Twelve power semiconductors are screwed in a row to an earthed aluminium wall. Their metal tabs are live at up to 400 V, and each sheds up to 29 W. We need the layer between: it must insulate, lose less than 10 K, and follow the wall as it warms and grows.

Datum: x = 0 at the middle of the row, heights from the heat sink's rear face. The bodies are 15.9 mm wide at 18 mm pitch, from x = -99 to 99, and lie between heights 15.35 and 36.35. Their screws are at height 21.5, in sleeves of 3.5 mm. The wall's flat runs from height 11 to 36 and past both ends of the row. Its screw holes open to 8 mm at the surface; the tabs are relieved to 7.2 mm round theirs.

Keep at least 3.5 mm of surface path from tab to wall. 6,000 a year.

Silicone sheet filled with boron nitride, on glass cloth, insulates and gives with the wall. The heat leaves through the bare metal tab, about 14 x 17 mm on these TO-247 bodies, less the wall's hole of 50 mm²: 188 mm². At 0.3 mm and 4 W/mK the sheet would have 0.0003 / (4 x 0.000188) = 0.40 K/W, so 29 W would cost 11.6 K, 1.6 K too much.

The pad is therefore 0.2 mm thick: 0.0002 / (4 x 0.000188) = 0.27 K/W, or 7.7 K. It withstands about 4 kV, where 0.3 mm would bear 6 kV; the tabs carry up to 400 V.

One pad of 222 x 27 mm serves the whole row, which is quicker to place than twelve. It is cut on a steel-rule die, with R1 corners.

The outline comes from the surface path. The pad runs 4 mm past the end bodies and 3.85 mm below them. Above them it stands out 2.15 mm, which also takes it 2.5 mm past the top of the wall.

The holes are 3.8 mm, just clear of the sleeves. There the path runs 1.7 mm over the front, 0.2 mm through the hole and 2.1 mm over the back: 4.0 mm.

CAD program (OpenSCAD, mm):

```openscad
// Thermal pad. x = 0 is the middle of the row. y = 0 is the line of the screws, at height 21.5,
// and y points down to the heat sink's rear face: height = 21.5 - y. z = 0 lies on the wall.

$fn = 96;

INPUT_TAPS = [153, 169, 186, 205, 226, 249];  // one for each channel, a pair of thyristors; only their number counts here
// under each row of thyristors: silicone sheet on glass cloth, filled with boron nitride, 4 W/m K, 4 kV
PAD = [222, 27];
PAD_T = 0.2;  // 0.3 would cost over 10 K
PAD_AT = 25;
PAD_HOLE = 3.8;
PAD_R = 1;
SCR_AT = 21.5;  // the row of screws over the rear face
CHANNEL_PITCH = 36;
CHANNEL_FIRST = -96;
CHANNELS = [for (k = [0 : len(INPUT_TAPS) - 1]) CHANNEL_FIRST + k * CHANNEL_PITCH];
PAIR_X = [-CHANNEL_PITCH / 4, CHANNEL_PITCH / 4];  // the two antiparallel thyristors of a channel
SCR_X = [for (x = CHANNELS, dx = PAIR_X) x + dx];
ROW_MID = (CHANNELS[0] + CHANNELS[len(CHANNELS) - 1]) / 2;

module pad() {
    linear_extrude(PAD_T)
        difference() {
            translate([0, SCR_AT - PAD_AT])
                offset(r = PAD_R) offset(delta = -PAD_R)
                    square(PAD, center = true);
            for (x = SCR_X)
                translate([x - ROW_MID, 0])
                    circle(d = PAD_HOLE);
        }
}

pad();
```
